Between the left beam of a robot track and its central cable trough there is an open strip. It needs a floor that a fitter can step on safely, even with oil about.

- Clear width from the beam's wall to the trough's outer side: 224 mm.
- The trough stands at the same level. Its lower edge is a bend of 7 mm outside radius.
- Length to cover: 3,470 mm between the end plates, in equal pieces.
- Cross members 150 mm wide lie under the strip, 840 mm apart.
- Load: a 100 kg person standing anywhere.
- Quantity: 240 pieces a year if four fill the strip.

Grip and stiffness must come from one thin sheet. I use 3 mm S235, embossed on a turret punch with standard tools: 189 lugs, 1 mm high, in nine columns that slant 45° in alternate directions, so a shoe finds an edge whichever way it slips.

The panel is 225.3 mm wide, slightly more than the gap, because its edge tucks under the trough's bend and meets it at the sheet's top face. That closes the joint for welding. Four panels of 865 mm make 3,460 mm and leave 5 mm at each end plate.

With both long edges taken as hinged, and the load spread over a strip as long as the panel is wide, 981 N × 225/4 = 55 Nm. That gives about 165 MPa, under the yield of 235. At a free end half the strip is missing, and the welded edges must help. The lugs stop short of the panel's edges, which stay flat for the welds.

The part in FreeCAD (millimetres):

```python
"""Left floor."""

import math
import FreeCAD as App
import Part
from FreeCAD import Vector

BEAM_X = 402
BEAM_W = 120
BEAM_IN = BEAM_X - BEAM_W / 2
FLOOR_T, PANEL_L = 3, 865
TREAD_L, TREAD_W, TREAD_H, TREAD_COLUMN, TREAD_ROW, TREAD_ROWS = 20, 4, 1, 23, 40.5, 21
CHAIN_X = 10
TROUGH_W = 256
TROUGH_R = 4
FLOOR_TUCK = TROUGH_R + FLOOR_T - math.sqrt((TROUGH_R + FLOOR_T) ** 2 - TROUGH_R ** 2)  # the panels' edges meet the trough's bends
LEFT_FLOOR_W = BEAM_IN - TROUGH_W / 2 + FLOOR_TUCK + CHAIN_X


def row(count, pitch, middle=0):
    return [middle + (k - (count - 1) / 2) * pitch for k in range(count)]


def tread(columns):
    """The lugs of one panel: (x, y, angle). Neighbouring columns slant opposite ways."""
    return [(x, y + (-1) ** k * TREAD_ROW / 4, (-1) ** k * 45) for k, x in enumerate(row(columns, TREAD_COLUMN)) for y in row(TREAD_ROWS, TREAD_ROW)]


def floor_tread(width):
    return tread(int((width - 8) // TREAD_COLUMN))


def tread_lug():
    x, y = TREAD_L / 2, TREAD_W / 2
    # a wedge narrows along y, so it is turned to stand on z = 0
    lug = Part.makeWedge(-x - TREAD_H, 0, -y - TREAD_H, -y, -x,
                         x + TREAD_H, TREAD_H, y + TREAD_H, y, x)
    return lug.rotated(Vector(0, 0, 0), Vector(1, 0, 0), 90)


def emboss(panel, lugs):
    lug = tread_lug()
    dents = [lug.rotated(Vector(0, 0, 0), Vector(0, 0, 1), angle).translated(Vector(x, y, 0)) for x, y, angle in lugs]
    bumps = [dent.translated(Vector(0, 0, FLOOR_T)) for dent in dents]
    return panel.cut(dents).fuse(bumps)


width = LEFT_FLOOR_W

panel = Part.makeBox(width, PANEL_L, FLOOR_T, Vector(-width / 2, -PANEL_L / 2, 0))
result = emboss(panel, floor_tread(width))
Part.show(result)
```
